- The face on which users mount grippers at the end of a small robot arm. Grippers are changed often, by students.
- Face to ISO 9409-1-50-4-M6: four M6 on Ø50 from 45°, Ø6 pin hole on Ø50 at 0°, Ø31.5 recess, Ø63 h8 register, 6 mm of it free.
- Behind it, the arm's tool body: a Ø63 pocket 4 mm deep with a Ø40 opening, and eight M3 threads 7 deep on Ø54 from 22.5°. A Ø3 hole at 180° on the same circle, 4 deep, sets the angle.
- Nothing may stand above the tool face, and splashes must not get through the middle.
- Load: 3 kg, its centre 100 mm in front; 28 N m peak twist.
- 1,500 a year.

The M6 threads wear first, since every change of gripper uses them. I choose 7075-T6 and run the threads through the full 10 mm, which is the pocket's 4 mm plus the free 6 mm. Behind them lies the pocket's floor: a gripper screw that reaches in further than 10 mm stops on it, leaves the gripper loose and can force the flange off its M3 screws. So "M6: MAX 9 mm DEEP" is laser-marked on the floor of the Ø31.5 recess, where students see it before they mount a gripper and no gripper rubs it off. A screw within that limit stays 1 mm clear of the pocket's floor. I ask for the same limit in the arm's manual.

The Ø31.5 recess is 6 mm deep and leaves a closed 4 mm floor. The M6 threads are open at the back and end on the pocket's floor, 2 mm outside its Ø40 opening, so the flange is set on that floor with flange sealant. Then nothing enters through the middle. Face, register and recess are turned in one chucking; the gripper's position depends on how well they agree. The register is Ø62.98, inside h8.

Eight M3 × 12 screws hold it from the front, their heads in counterbores 3.5 mm deep, 0.5 mm below the face. They lie midway between the M6 and pin positions, with about 4 mm of metal between holes. At 2.3 kN each they carry 8 × 2,300 × 0.12 × 0.027 = 60 N m by friction, twice the peak. A Ø3 dowel in the back, 5 mm deep, sets the angle.

The model, in CadQuery:

```python
"""Tool flange. z = 0 is the tool face, and z points into the arm."""

import cadquery as cq

LEAD = 0.5  # lead-in chamfer
EDGE = 0.3  # broken edge
CLEAR = {2.5: 2.9, 3: 3.4, 4: 4.5, 5: 5.5, 6: 6.6}
SINK = {2.5: 5.4, 3: 6, 4: 7.5}  # counterbores
DOWEL_D = 3
DOWEL_IN = 5
PORT_SCREWS, PORT_START = 8, 22.5
TOOL_D, TOOL_PCD, TOOL_M, TOOL_PIN, TOOL_RECESS, TOOL_RECESS_DEPTH = 63, 50, 6, 6, 31.5, 6  # ISO 9409-1-50-4-M6
TOOL_PLAY = 0.02  # the middle of h8
TOOL_FLANGE_T, TOOL_SCREW_PCD, TOOL_SINK = 10, 54, 3.5


def circle_of(pcd, count, start=0, z=0):
    """Points spaced evenly on a circle."""
    return cq.Workplane("XY", origin=(0, 0, z)).polarArray(pcd / 2, start, 360, count)


recess = cq.Workplane("XY").circle(TOOL_RECESS / 2).extrude(TOOL_RECESS_DEPTH)
flange = (
    cq.Workplane("XY")
    .circle((TOOL_D - TOOL_PLAY) / 2)
    .extrude(TOOL_FLANGE_T)
    .cut(recess)
    .faces("<Z or >Z")
    .edges()
    .chamfer(LEAD)
)

# screws may reach in 9 mm, as laser-marked on the recess's floor
flange = flange.cut(circle_of(TOOL_PCD, 4, 45).circle(TOOL_M / 2).extrude(TOOL_FLANGE_T))
flange = flange.cut(circle_of(TOOL_PCD, 1).circle(TOOL_PIN / 2).extrude(TOOL_RECESS_DEPTH))

port_screws = circle_of(TOOL_SCREW_PCD, PORT_SCREWS, PORT_START)
flange = flange.cut(port_screws.circle(CLEAR[3] / 2).extrude(TOOL_FLANGE_T))
port_sinks = circle_of(TOOL_SCREW_PCD, PORT_SCREWS, PORT_START)
flange = flange.cut(port_sinks.circle(SINK[3] / 2).extrude(TOOL_SINK))

flange = flange.cut(circle_of(TOOL_SCREW_PCD, 1, 180, TOOL_FLANGE_T).circle(DOWEL_D / 2).extrude(-DOWEL_IN))

# The rims of the screw and pin holes in the face toward the tool
flange = flange.faces("<Z").edges(cq.selectors.RadiusNthSelector(0)).chamfer(EDGE)

result = flange
```
